Porcelain bushings on a transformer's cover are held down by small clamps, three to a bushing and 4,500 a year, each pressing with about 1 kN to squeeze the flat seal below. With an M10 stud's axis and the cover's face as datum, the porcelain flange begins 13.5 mm inward of the stud and its top is 20 mm up; the bushing's body rises from it 29.5 mm inward, a rain shed hangs 71 mm up, and the stud ends at 50 mm and must still take a washer, a lock washer and a full nut, 13 mm together. The clamp stands in the weather and must not chip the glaze.

The clamp is a lever: a heel on the cover, the stud in the middle and a nose on the porcelain. The nose's underside is 20 mm up, level with the flange, so the clamp sits square when the seal is squeezed.

The nose reaches 25 mm inward. That covers most of the flange's flat and stops 4.5 mm short of the body. The heel's foot lies 7 to 15 mm outward. Pressing with 1 kN at about 22 mm bends the section at the stud with 22 Nm. With the 11 mm hole out of its 26 mm width and 15 mm of depth, that is about 39 MPa, easy for 6061-T6.

At 35 mm high it leaves 15 mm of stud for the 13 mm of nut and washers. The side view is the same across the width, so 4,500 a year are sawn from one extruded profile and drilled. The rounded corner under the nose's tip spares the glaze there, but the nose's two sawn edges lie on the porcelain too, and left sharp they could chip it. So after drilling, the clamps are tumbled until the sawn edges are rounded by about 0.5 mm. The alloy itself stands the weather.

The part in build123d (millimetres):

```python
"""Bushing cleat. The heel stands on the cover, the nose presses the porcelain's flange."""

from build123d import *

CLEAR = {5: 5.5, 6: 6.6, 8: 9, 10: 11, 12: 13.5, 16: 17.5, 20: 22}
HV_FLANGE_TOP = 20
CLEAT_W, CLEAT_H, CLEAT_NOSE, CLEAT_NOSE_H, CLEAT_THROAT, CLEAT_HEEL, CLEAT_BACK = 26, 35, -25, 30, 7, 15, 19  # from the stud
CLEAT_EDGE_R = 0.5  # tumbled, since the nose's sawn edges lie on the glaze


def outline(corners, plane=Plane.XY):
    """A closed sketch through (u, v) corners; a third number rounds that corner."""
    with BuildSketch(plane) as sketch:
        with BuildLine():
            Polyline([corner[:2] for corner in corners], close=True)
        make_face()
        for u, v, radius in (corner for corner in corners if len(corner) == 3):
            fillet(sketch.vertices().sort_by_distance((u, v, 0))[0], radius)
    return sketch.sketch


with BuildPart() as part:
    extrude(outline([(CLEAT_THROAT, 0), (CLEAT_HEEL, 0), (CLEAT_BACK, CLEAT_H, 8), (CLEAT_NOSE / 2, CLEAT_H, 10), (CLEAT_NOSE, CLEAT_NOSE_H, 4),
                     (CLEAT_NOSE, HV_FLANGE_TOP, 1), (CLEAT_THROAT, HV_FLANGE_TOP, 1)], Plane.XZ), CLEAT_W / 2, both=True)
    Hole(CLEAR[10] / 2)
    fillet(part.faces().filter_by(Axis.Y).edges(), CLEAT_EDGE_R)

result = part.part
```
